- Keeps a coil's wire off the iron along one flank of a stator tooth. The motor runs on a 400 V drive and its winding reaches about 110 °C.
- Seen along the stack, with x from the shaft's axis and y from the tooth's centreline: the flank runs from (52, 7) to (69, 7). The shoe's back leaves it at 55° toward the bore, 4.3 long. The slot's floor leaves it 2° off square, on the open side, and runs 11.6 to the slot's middle. Both corners have a radius of 0.5.
- The stack is 70 long. Moulded end insulators overhang the slot 2.5 mm beyond each end.
- A wedge 4.4 wide will cover the middle of the floor.
- It goes in before winding, and the coil then traps it.
- 288,000 a year.

Each liner covers half a slot, so two line it all. A single liner would have to wrap in under both shoes. The half has an open shape: its shoe side leans out by 35° and its floor side by 2°. The hot film, a class F laminate of polyester and aramid paper, can therefore be formed over a ridge and lifted straight off.

The film is 0.25 thick, which insulates far above 400 V and takes little from the copper. Its corners have a radius of 0.6 against the iron's 0.5, so it beds on the flats and not in the corners.

It is 74.8 long. That carries the insulation 2.4 past each end of the stack, with 0.1 to spare under the insulators' overhang. On the floor it stops 0.2 short of the middle, so two liners never push each other up. The 0.4 gap between them lies under the wedge.

The model, in CadQuery:

```python
"""Slot liner."""

import math
import cadquery as cq

STACK_L = 70
TOOTH_W = 14
TOOTH_ROOT = 69
TOOTH_NECK = 52
SHOE_ANGLE = 55
YOKE_LEAN = 2
SLOT_R = 0.5
LINER_T, LINER_YOKE, LINER_SHOE = 0.25, 11.4, 4.1  # two line the whole slot
CAP_FOOT = 2.5
LINER_R, LINER_L = SLOT_R + 0.1, STACK_L + 2 * CAP_FOOT - 0.2


def polar(r, degrees):
    return r * math.cos(math.radians(degrees)), r * math.sin(math.radians(degrees))


def liner_line(shoe, yoke):
    """Along one flank of a tooth, and so far up the shoe and the yoke."""
    (sx, sy), (yx, yy) = polar(shoe, 180 - SHOE_ANGLE), polar(yoke, 90 - YOKE_LEAN)
    return [(TOOTH_NECK + sx, TOOTH_W / 2 + sy), (TOOTH_NECK, TOOTH_W / 2), (TOOTH_ROOT, TOOTH_W / 2), (TOOTH_ROOT + yx, TOOTH_W / 2 + yy)]


def inner_line(line):
    """The same line, moved into the slot by the liner's thickness."""
    steps = [
        polar(LINER_T, 90 - SHOE_ANGLE),
        (LINER_T / math.tan(math.radians((180 - SHOE_ANGLE) / 2)), LINER_T),
        (-LINER_T / math.tan(math.radians((90 + YOKE_LEAN) / 2)), LINER_T),
        polar(LINER_T, 180 - YOKE_LEAN),
    ]
    return [(x + dx, y + dy) for (x, y), (dx, dy) in zip(line, steps)]


def bent(line, r):
    """The line's two ends, and between them the ends of its two bends."""
    start, (nx, ny), (rx, ry), end = line
    neck = r / math.tan(math.radians((180 - SHOE_ANGLE) / 2))
    root = r / math.tan(math.radians((90 + YOKE_LEAN) / 2))
    (sx, sy), (yx, yy) = polar(neck, 180 - SHOE_ANGLE), polar(root, 90 - YOKE_LEAN)
    return [start, (nx + sx, ny + sy), (nx + neck, ny), (rx - root, ry), (rx + yx, ry + yy), end]


line = liner_line(LINER_SHOE, LINER_YOKE)
outer = bent(line, LINER_R)
inner = bent(inner_line(line), LINER_R - LINER_T)

liner = (
    cq.Workplane("XY", origin=(0, 0, -LINER_L / 2))
    .moveTo(*outer[0])
    .lineTo(*outer[1])
    .tangentArcPoint(outer[2], relative=False)
    .lineTo(*outer[3])
    .tangentArcPoint(outer[4], relative=False)
    .lineTo(*outer[5])
    .lineTo(*inner[5])
    .lineTo(*inner[4])
    .tangentArcPoint(inner[3], relative=False)
    .lineTo(*inner[2])
    .tangentArcPoint(inner[1], relative=False)
    .lineTo(*inner[0])
    .close()
    .extrude(LINER_L)
)

result = liner
```
